- Passes the force of a regulator's range spring to its foil diaphragm, and the lift of two return springs to the poppet.
- Datum: the foil's top face at its flat ring, 22 to 23 mm diameter. Inside, the foil rises as a cone to +1 mm at 5.8 mm diameter. Outside, a convolution rises to +1 mm at 35 mm.
- Poppet: M4 stud through the centre, with a weld seam round it up to 4.6 mm across and 0.5 mm high. A lock nut, 7 mm across flats, pulls the plate down.
- Range spring: 27 mm outside, 17 mm inside, 864 N; lower end at +4.5 mm.
- Return springs: 35 to 41.6 mm diameter, top at +5.5 mm, 150 N upward. They stand on a ring with a 34.8 mm bore.
- Cap: 42 mm guiding bore; its ceiling at +8.2 mm must catch the plate after 0.2 mm of overtravel.
- Normal travel: 0.4 mm down.
- Dry side, indoors. Make 1,200 a year.

The plate must push on the foil's middle and leave the convolution free. A boss 23.8 mm across, with a rounded edge, bears on the flat ring; its face is recessed to the foil's cone and the weld seam. The spring's mean diameter is 22 mm, so its 864 N passes almost straight down into that ring.

The boss is 1.5 mm high. The wider body above it therefore clears the 1 mm convolution even after 0.4 mm of travel.

A cup 27.8 mm across and 3.5 mm deep centres the range spring. The 33.5 mm body passes the return springs and their ring, and a 41.7 mm flange rides on the springs. With 0.15 mm a side in the cap's bore, the flange also guides the plate.

The total height of 8 mm leaves the 0.2 mm to the ceiling.

The part is out of the gas, so 303 bar serves. Boss, cone, hole and flange are turned in one chucking, which keeps the poppet in line with the guide.

The model, in OpenSCAD:

```openscad
// Backing plate. A cup for the range spring; its flange rides on the return springs and is guided in the cap.

$fn = 96;
eps = 0.01;

POPPET_COLLAR = 5.8;
STUD_D = 4;
WAVE_FROM = 23;
PEAK_D = 22;  // the diaphragm's middle rises in a cone to the poppet's collar
PEAK_H = 1;
SUPPORT_H = 3;
RETURNS = 2;
RETURN_T = 0.5;
RETURN_H = 2;
RETURN_ROOM = 42;
BACKING_D = 33.5;
BACKING_FLANGE = 2.5;
BOSS_H = 1.5;
WELD_ROOM = 4.6;
PLATE_T = 3;
SPRING_D = 27;
BACKING_H = SUPPORT_H + RETURN_H + (RETURNS - 1) * RETURN_T + BACKING_FLANGE;

flange = RETURN_ROOM - 0.3;
boss_fillet = 0.5;
flange_chamfer = 0.5;

// Half section of a round piece, from [diameter, height] corners.
module half_section(corners) {
    polygon([for (c = corners) [c[0] / 2, c[1]]]);
}

// Half section of a disc of diameter d between heights z0 and z1.
module disc(d, z0, z1) {
    translate([0, z0]) square([d / 2, z1 - z0]);
}

// Half section of the boss, with its lower rim rounded.
module boss(d, h, r) {
    hull() {
        disc(d - 2 * r, 0, h);
        disc(d, r, h);
        translate([d / 2 - r, r]) circle(r);
    }
}

rotate_extrude()
difference() {
    union() {
        boss(WAVE_FROM + 0.8, BOSS_H, boss_fillet);  // it bears on the diaphragm's middle only
        disc(BACKING_D, BOSS_H, BACKING_H);
        half_section([
            [0, BACKING_H - BACKING_FLANGE],
            [flange, BACKING_H - BACKING_FLANGE],
            [flange, BACKING_H - flange_chamfer],
            [flange - 2 * flange_chamfer, BACKING_H],
            [0, BACKING_H]
        ]);
    }
    disc(SPRING_D + 0.8, BOSS_H + PLATE_T, BACKING_H + eps);
    disc(STUD_D + 0.1, -eps, BACKING_H + eps);
    disc(WELD_ROOM, -eps, BOSS_H);
    half_section([
        [0, -eps],
        [PEAK_D, -eps],
        [PEAK_D, 0],
        [POPPET_COLLAR, PEAK_H],
        [0, PEAK_H]
    ]);
}
```
